Six arms leave a drone's body at 60° to each other, each held in a metal yoke. Seen from above, the arms sway sideways, and hovering rotors shake them at 26 to 30 Hz. Design the piece that ties two neighbouring yokes together, so that six of them make a stiff ring and lift the sway above that range.

Each yoke offers a level wing on either side, all at one height. Measured from the aircraft's axis along the arm, a wing runs from 177 to 253 mm; across the arm, from 29 to 38 mm off its centreline. It has M3 threads at 183, 214 and 245 mm, 33.5 mm off the centreline.

Midway between the arms, a battery tray lifts out whose edge reaches 169 mm from the axis, and the shell's inside is at 237 mm. Each motor also twists its arm sideways with up to 5.2 N·m. The body is dry inside. Quantity: 900 a year.

Stiffness in the plane of the arms is the whole job, and a flat web gives most of it for little mass. I cut it from 1.5 mm 5052 sheet, which bends cleanly at a radius of one thickness.

Between the yokes the web is a channel 53 mm wide, from 172 to 225 mm off the axis. That leaves 3 mm for the tray to pass and stays clear of the shell. A thin web would buckle when pushed, so both edges are bent into flanges 8 mm deep. They are 90 and 120 mm long and stop short of the wings.

At each end the web spreads to lie on a wing from 178 to 251 mm, nearly its full length, and keeps 0.3 mm off the yoke's flank. Adhesive over this lap spreads the load, and three M3 screws a side clamp it. Their 3.4 mm holes let one brace settle between two yokes.

CAD program (CadQuery, mm):

```python
"""Yoke brace. A channel, bonded and screwed on the wings of two yokes with its flanges down. It is drawn upside down: z = 0 is the face of the web that lies on top once fitted, and the flanges rise along z. The origin lies on the aircraft's axis, and x runs out midway between the two arms."""

import math

import cadquery as cq

M3_CLEAR = 3.4
WING_Y = (29, 38)
BRACE_T = 1.5
BRACE_X = (172, 225)
BRACE_WAIST = 68
BRACE_FLANGE, BRACE_FLANGE_L = 8, (90, 120)  # against buckling
BRACE_LAP, BRACE_PLAY, BRACE_SCREWS_AT = (178, 251), 0.3, (183, 214, 245)  # along the arm

WING_SCREW_Y = sum(WING_Y) / 2


def beside_arm(along, across):
    """A place beside an arm, as the brace sees it."""
    c, s = math.cos(math.radians(30)), math.sin(math.radians(30))
    return (along * c + across * s, along * s - across * c)


BRACE_EDGES = (BRACE_X[0] + 2 * BRACE_T, BRACE_X[1] - 2 * BRACE_T)
BRACE_SCREWS = [(x, side * y) for side in (-1, 1) for x, y in (beside_arm(along, WING_SCREW_Y) for along in BRACE_SCREWS_AT)]


def brace_web():
    (inner, outer), (near, far), edge = BRACE_EDGES, BRACE_LAP, WING_Y[0] + BRACE_PLAY
    half = [(outer, BRACE_WAIST), beside_arm(far, WING_Y[1]), beside_arm(far, edge), beside_arm(near, edge), (inner, BRACE_FLANGE_L[0] / 2)]
    return (
        cq.Workplane("XY")
        .polyline(half + [(x, -y) for x, y in reversed(half)])
        .close()
        .pushPoints(BRACE_SCREWS)
        .circle(M3_CLEAR / 2)
        .extrude(BRACE_T)
    )


def brace_flange(x, side, long, high, thick, corner):
    """A flange of that outside height with its bend, which starts at x and turns up towards that side."""
    r, k = 2 * thick, math.sqrt(0.5)
    return (
        cq.Workplane("XZ")
        .moveTo(x, 0)
        .threePointArc((x + side * r * k, r - r * k), (x + side * r, r))
        .lineTo(x + side * r, high)
        .lineTo(x + side * thick, high)
        .lineTo(x + side * thick, r)
        .threePointArc((x + side * thick * k, r - thick * k), (x, thick))
        .close()
        .extrude(long / 2, both=True)
        .edges("|X and >Z")
        .fillet(corner)
    )


result = brace_web()
for x, side, long in zip(BRACE_EDGES, (-1, 1), BRACE_FLANGE_L):
    result = result.union(brace_flange(x, side, long, BRACE_FLANGE, BRACE_T, 2))
```
